Chains drive the rollers of a pallet infeed along one side frame. Cover them from the drive's centreline to the frame's end, 780 mm on. Heights are from the roller axis, widths from the frame's inner face, lengths from the drive end.

- Seven rollers, the first at 57 mm, then every 114.3 mm. Their necks are 42 mm in diameter; the chains reach 40 mm out and the roller bodies begin at 51 mm.
- Below, a fixed strip stands 44 to 47 mm out, its top at −25 mm.
- The frame's top is at 64 mm. It has 6.6 mm holes at height 50, at 228, 457 and 685 mm.
- The drive's hood fills the space up to 43 mm out, above height 40, over the first 104 mm; its side slopes in to 94 mm at height 64. The head of its screw, at 22 mm and height 86, stands 46 mm out.
- A plate shuts the frame's end, and a like guard meets this one at the drive.
- Pallets pass 55 mm out.
- Fingers must not reach the chains. Removable upward with the rollers in place.
- 40 a year, wet pallets.

The guard has to pass between the chains at 40 mm and the roller bodies at 51, so its inner wall stands 44 to 47 mm out. That also leaves 8 mm to a passing pallet.

It is one 3 mm S235 sheet, laser-cut and folded twice: a lip on the frame, a top, and a wall that reaches 24 mm below the roller axis. Seven notches of 22 mm radius leave 1 mm round the upper half of each neck. They are open downward, so the guard lifts off over the rollers once the hood's screw is out. The fixed strip stands below them, 1 mm under the wall's teeth.

The notches are this close to keep fingers out. Below the axis they run straight down, and past the end of the 60 mm roller each lower corner stays open. With 24 mm radius that gap would be 5 mm wide, and the chain runs 7 mm behind it, where ISO 13857 asks for 10. With 22 mm the corner is 5.4 mm wide and 4.6 high, and fits in a slot of 5.4 × 4.6 / 7.1 = 3.5 mm. Up to 4 mm the standard asks for only 2.

The axles' screws have 0.5 mm of play to each side in the frame, and the guard's have 0.3. So the guard is centred on the necks before its screws are tightened, and the rollers are turned by hand to see that none rubs. A roller that sits 0.5 mm to one side then still clears the notch by 0.5, and its wider gap is 3.9 mm.

Near the drive, top and lip are cut away for the hood, over 100 and 106 mm. The wall still rises to 56 mm there and overlaps the hood's lower edge by 16.

Three 8 mm holes in the lip take M6 weld nuts, so the screws go in from outside the frame. Guard and nuts are zinc-plated together.

CAD program (CadQuery, mm):

```python
"""Infeed exit guard."""

import cadquery as cq

HEAD_NECK = 42
GUARD_W, GUARD_T, GUARD_TOP, GUARD_LIP, GUARD_SCREW = 47, 3, 64, 37, 50  # heights above the roller axis
COMB = HEAD_NECK / 2 + 3  # a guard's comb reaches this far below the roller axis, to just above the fixed strip
NOTCH_R = HEAD_NECK / 2 + 1  # round each roller's neck; a wider notch lets a finger through at its lower corners
GUARD_NOTCH = GUARD_TOP - 2 * GUARD_T - 2  # what is left of a guard beside the drive's hood
CHAIN_PITCH = 12.7  # ISO 606 08B-1
LENGTH, FIRST, PITCH, COUNT = 2135, 40, 9 * CHAIN_PITCH, 19  # the infeed bed and its rollers
DRIVE = 11  # the first of the two rollers under the gearmotor
BRACKET_PAST = 68
HOOD_HALF = 100
HOOD_NOTCH = HOOD_HALF + 7
WELD_NUT_HOLE = 8  # DIN 929, M6: hole in the sheet
BEND_R = GUARD_T  # inside a bend


def stations():
    """Where the rollers of the bed lie, from its start."""
    return [FIRST + k * PITCH for k in range(COUNT)]


def gaps():
    """The middles between them."""
    return [y + PITCH / 2 for y in stations()[:-1]]


def drive_at():
    """The gearmotor's axis, along the bed."""
    return FIRST + (DRIVE + 0.5) * PITCH


def exit_run():
    """Start, end and screws of the chain guard past the drive."""
    middle, between = drive_at(), gaps()
    spots = between[::3] + [between[DRIVE + 2], between[-1]]
    start, end = middle + 0.5, LENGTH
    return start, end, [y for y in spots if start < y < end and y - middle > PITCH / 2 + BRACKET_PAST + 10]


def chain_guard(start, end, screws):
    """Covers the chains; its inner leg is a comb that reaches down between the rollers."""
    middle = drive_at() - start
    outer_r = BEND_R + GUARD_T
    guard = (
        cq.Workplane("XZ")
        .moveTo(0, GUARD_LIP)
        .lineTo(0, GUARD_TOP - outer_r)
        .tangentArcPoint((-outer_r, outer_r))
        .lineTo(-GUARD_W + outer_r, GUARD_TOP)
        .tangentArcPoint((-outer_r, -outer_r))
        .lineTo(-GUARD_W, -COMB)
        .lineTo(-GUARD_W + GUARD_T, -COMB)
        .lineTo(-GUARD_W + GUARD_T, GUARD_TOP - outer_r)
        .tangentArcPoint((BEND_R, BEND_R))
        .lineTo(-outer_r, GUARD_TOP - GUARD_T)
        .tangentArcPoint((BEND_R, -BEND_R))
        .lineTo(-GUARD_T, GUARD_LIP)
        .close()
        .extrude(-(end - start))
    )
    notches = (
        cq.Workplane("YZ", origin=(-GUARD_W, 0, 0))
        .pushPoints([(y - start, -NOTCH_R) for y in stations() if start < y < end])
        .slot2D(4 * NOTCH_R, 2 * NOTCH_R, 90)
        .extrude(GUARD_T, both=True)
    )
    hood = (
        cq.Workplane("XY")
        .box(GUARD_W, 2 * (HOOD_HALF + 1), GUARD_TOP - GUARD_NOTCH, centered=(True, True, False))
        .translate((-GUARD_W / 2, middle, GUARD_NOTCH))
    )
    lip = (
        cq.Workplane("XY")
        .box(GUARD_T, 2 * HOOD_NOTCH, GUARD_NOTCH, centered=(True, True, False))
        .translate((-GUARD_T / 2, middle, 0))
    )
    holes = (
        cq.Workplane("YZ")
        .pushPoints([(y - start, GUARD_SCREW) for y in screws])
        .circle(WELD_NUT_HOLE / 2)
        .extrude(GUARD_T, both=True)
    )
    return guard.cut(notches).cut(hood).cut(lip).cut(holes)


result = chain_guard(*exit_run())
```
